One of two like jaws that swing in a gripper's fork and carry the user's fingers. Datum: pivot axis, along y; x toward the part, +z away from the other jaw.
- Fork: 13 mm wide inside, reaching to x = 6; its back plate is at x = -10.
- Pivot: hardened roller 4 × 23.8 mm, turning in the fork and fixed in the jaw.
- Drive: roller 3.5 × 11.8 mm at x = -5.5, z = -3, also fixed in the jaw. A link 2.5 mm thick and 5.5 mm wide runs on each of its ends, inside the fork, and pushes with up to 1,670 N for the pair.
- Swing: 1.5° inward to 20.6° outward.
- Finger: root 10 mm wide, one M4 screw, on the inner or outer side, beyond the fork.
- Load: 560 N outward, 16 mm from the pivot. The tip must end before x = 20.
- 2,000 a year.

Pins pressed into the jaw and sides that rub on the fork want a hard surface over a tough core. So the jaw is 16MnCr5, milled, case-hardened at its pivot end, then ground on sides and bores.

It is 12.9 mm wide, which leaves 0.1 mm in the fork. At the tail it narrows to a 7.6 mm tongue: with a link on each side that makes 12.6 mm, and the fork keeps the links on their pin. Both bores are 0.015 mm under the rollers' size, so the pins hold by their press fit.

The jaw is 10 mm high and reaches 17 mm from the pivot. Channels 10 mm wide and 1.5 mm deep on both faces key the finger, so one M4 screw at x = 12 is enough. The weakest section in bending is at the pivot bore, where 560 N × 16 mm gives about 80 MPa.

The model, in build123d:

```python
"""Jaw. Origin: the middle of the pivot; +Z is the outer side."""

import math
from build123d import *

MOUTH = 0.5  # a countersink is so much wider than its hole
PLAY = 0.1
PIN_PRESS = 0.015
FORK_W = 13
PIVOT_D = 4
JAW_W, JAW_H, JAW_TIP, JAW_BACK = FORK_W - PLAY, 10, 17, 7
JAW_BREAK, JAW_HEEL_R = 0.4, 1
SEAT_W, SEAT_DEPTH = 10, 1.5  # finger seats on both faces
SEAT_END, SEAT_R = 2, 3.2  # where the inner seat ends
FINGER_M, FINGER_X = 4, 12
NOTCH_W, NOTCH_X = 7.6, -5.7  # in the heel of the outer seat
NOTCH_Z, NOTCH_R = 1, 1.7
TAIL_PIN = (-5.5, -3)  # x, z
LUG_CORNER, LUG_R = (-8.9, -6.3), 3.1  # x, z of the tail's rounded corner
TONGUE_W = 7.6  # jaw tail between the links
POCKET_R, POCKET_SWING = 3, 25  # room for the links
LINK_PIN_D = 3.5
BELOW = (Align.CENTER, Align.CENTER, Align.MAX)
ABOVE = (Align.CENTER, Align.CENTER, Align.MIN)


def facing(way, points):
    """Places on a face that looks along way."""
    return [Plane(origin=p, z_dir=way) for p in points]


def drilled(d, depth, mouth=0):
    """A hole down from each current place, countersunk to mouth."""
    Cylinder(d / 2, depth, align=BELOW, mode=Mode.SUBTRACT)
    if mouth:
        Cone(d / 2, mouth / 2, (mouth - d) / 2, align=BELOW, mode=Mode.SUBTRACT)


def outline(corners, plane=Plane.XY):
    """A face from its corners (u, v), or (u, v, radius) where they are rounded."""
    with BuildSketch(plane) as sketch:
        Polygon(*[c[:2] for c in corners], align=None)
        for u, v, radius in (c for c in corners if len(c) == 3):
            fillet(sketch.vertices().sort_by_distance((u, v, 0))[0], radius)
    return sketch.sketch


def box(u0, v0, u1, v1, radius=0):
    """The corners of a rectangle, rounded by radius."""
    return [(u, v, radius) if radius else (u, v) for u, v in ((u0, v0), (u1, v0), (u1, v1), (u0, v1))]


JAW_OUTLINE = [
    (JAW_TIP, -JAW_H / 2, JAW_BREAK), (JAW_TIP, JAW_H / 2, JAW_BREAK), (-JAW_BACK, JAW_H / 2, JAW_HEEL_R),
    (*LUG_CORNER, LUG_R), (SEAT_END / 2, -JAW_H / 2)]
POCKET_TOP = TAIL_PIN[1] + POCKET_R
POCKET_X = TAIL_PIN[0] + POCKET_R * math.tan(math.radians(45 - POCKET_SWING / 2))
JAW_POCKET = [
    (POCKET_X + JAW_H * math.tan(math.radians(POCKET_SWING)), POCKET_TOP - JAW_H), (POCKET_X, POCKET_TOP, POCKET_R),
    (-2 * JAW_BACK, POCKET_TOP), (-2 * JAW_BACK, POCKET_TOP - JAW_H)]
JAW_NOTCH = box(-2 * JAW_BACK, -NOTCH_W / 2, NOTCH_X, NOTCH_W / 2, NOTCH_R)  # in x and y

with BuildPart() as jaw:
    extrude(outline(JAW_OUTLINE, Plane.XZ), JAW_W / 2, both=True)
    tip_edge = [(JAW_TIP - JAW_BREAK, JAW_W / 2), (JAW_TIP, JAW_W / 2 - JAW_BREAK), (JAW_TIP, JAW_W / 2)]
    for side in (-1, 1):
        extrude(outline([(x, side * y) for x, y in tip_edge]), JAW_H, both=True, mode=Mode.SUBTRACT)
        extrude(outline(JAW_POCKET, Plane.XZ.offset(-side * TONGUE_W / 2)), JAW_W, dir=(0, side, 0), mode=Mode.SUBTRACT)
    floor = JAW_H / 2 - SEAT_DEPTH
    with Locations((0, 0, floor)):
        Box(2 * JAW_TIP, SEAT_W, JAW_H, align=ABOVE, mode=Mode.SUBTRACT)
    extrude(outline(JAW_NOTCH, Plane.XY.offset(NOTCH_Z)), JAW_H, dir=(0, 0, 1), mode=Mode.SUBTRACT)
    with BuildSketch(Plane.XY.offset(-floor)), Locations((JAW_TIP + SEAT_END, 0)):
        RectangleRounded(2 * JAW_TIP, SEAT_W, SEAT_R)
    extrude(amount=-JAW_H, mode=Mode.SUBTRACT)
    for side in (-1, 1):
        with Locations(*facing((0, 0, side), [(FINGER_X, 0, side * floor)])):
            drilled(FINGER_M, floor, FINGER_M + MOUTH)
        with Locations(*facing((0, side, 0), [(0, side * JAW_W / 2, 0)])):
            drilled(PIVOT_D - PIN_PRESS, JAW_W / 2, PIVOT_D + MOUTH)
        with Locations(*facing((0, side, 0), [(TAIL_PIN[0], side * TONGUE_W / 2, TAIL_PIN[1])])):
            drilled(LINK_PIN_D - PIN_PRESS, TONGUE_W / 2, LINK_PIN_D + MOUTH)

result = jaw.part
```
